The battery of a driverless carrier slides in from the rear on a low tray. Something must then hold it forward against the tray's front lip, and come away easily when the battery is changed.

Datums: the battery's rear face, and the top of the 4 mm steel chassis floor.
- The battery weighs 9.5 kg and is 180 mm wide. Take 100 N along its length.
- A bought M6 thrust screw with a 20 mm rubber pad, 6 mm thick, presses on the battery 24 mm above the floor. This part carries the screw.
- The battery's handle starts 66 mm above the floor and reaches 34 mm back.
- Fuse holders leave 190 mm of width, centred on the battery. The rear hatch leaves 80 mm of length.
- One person removes the part from behind with a hex key.
- 200 a year, indoors.

An angle does both jobs: one leg lies on the floor, the other stands up and carries the thrust screw. It is laser cut from 2 mm S235, bent once and zinc plated.

The upright leg is 40 mm high, which takes the screw at 24 mm and stays 26 mm under the handle. It stands 14 mm behind the battery. The pad takes 6 mm and the pressed-in M6 nut 4 mm, so 4 mm is left to back the screw off. The nut sits in an 8.7 mm hole, since a 2 mm sheet is too thin for a thread.

The angle is 160 mm wide, which clears the fuse holders by 15 mm on each side. The load enters at the nut and spreads to about 50 mm at the bend, where 100 N x 20 mm over 50 x 2² / 6 is about 60 MPa. S235 yields at 235 MPa, so at about 400 N, and the M6 screw presses that hard at only 0.5 N m (400 N x 0.2 x 6 mm). It is therefore turned just until the pad bears on the battery, and no tighter. So lightly set it would shake loose, so an M6 lock nut behind the upright holds it. That nut stays tight when the part is taken off by its two foot screws.

Two M4 screws hold the 32 mm foot, 130 mm apart. Their 5.5 mm holes take up the scatter of a welded floor.

CAD program (FreeCAD, mm):

```python
"""Battery stop. The origin lies on the floor at the upright's front face, 14 mm behind the battery; x points to the rear and z up."""

import FreeCAD as App
import Part
from FreeCAD import Vector
import math

SHEET, SHEET_R = 2, 2  # thickness and inside bend radius
WIDE = {4: 5.5, 5: 6.6, 6: 7.5}  # holes that take up the scatter of a weldment
CLINCH_HOLE = {4: 5.4, 6: 8.7}
BATTERY_STOP = (32, 40, 160)
BATTERY_STOP_HOLES = (20, 65)
THRUST_Z = 24
SIDES = (1, -1)


def angle(size):
    """An angle of sheet with its heel on the y axis: one leg along x, the other along z."""
    reach, high, wide = size
    y = -wide / 2
    bend = SHEET + SHEET_R
    outer_mid = bend - bend * math.sqrt(0.5)
    inner_mid = bend - SHEET_R * math.sqrt(0.5)

    outer = [Vector(0, y, high), Vector(0, y, bend), Vector(bend, y, 0), Vector(reach, y, 0)]
    inner = [Vector(reach, y, SHEET), Vector(bend, y, SHEET), Vector(SHEET, y, bend), Vector(SHEET, y, high)]
    section = Part.Wire([
        Part.LineSegment(outer[0], outer[1]).toShape(),
        Part.Arc(outer[1], Vector(outer_mid, y, outer_mid), outer[2]).toShape(),
        Part.LineSegment(outer[2], outer[3]).toShape(),
        Part.LineSegment(outer[3], inner[0]).toShape(),
        Part.LineSegment(inner[0], inner[1]).toShape(),
        Part.Arc(inner[1], Vector(inner_mid, y, inner_mid), inner[2]).toShape(),
        Part.LineSegment(inner[2], inner[3]).toShape(),
        Part.LineSegment(inner[3], outer[0]).toShape(),
    ])
    return Part.Face(section).extrude(Vector(0, wide, 0))


stop = angle(BATTERY_STOP)
for side in SIDES:
    place = Vector(BATTERY_STOP_HOLES[0], side * BATTERY_STOP_HOLES[1], -1)
    stop = stop.cut(Part.makeCylinder(WIDE[4] / 2, SHEET + 2, place))
stop = stop.cut(Part.makeCylinder(CLINCH_HOLE[6] / 2, SHEET + 2, Vector(-1, 0, THRUST_Z), Vector(1, 0, 0)))

result = stop
Part.show(result)
```
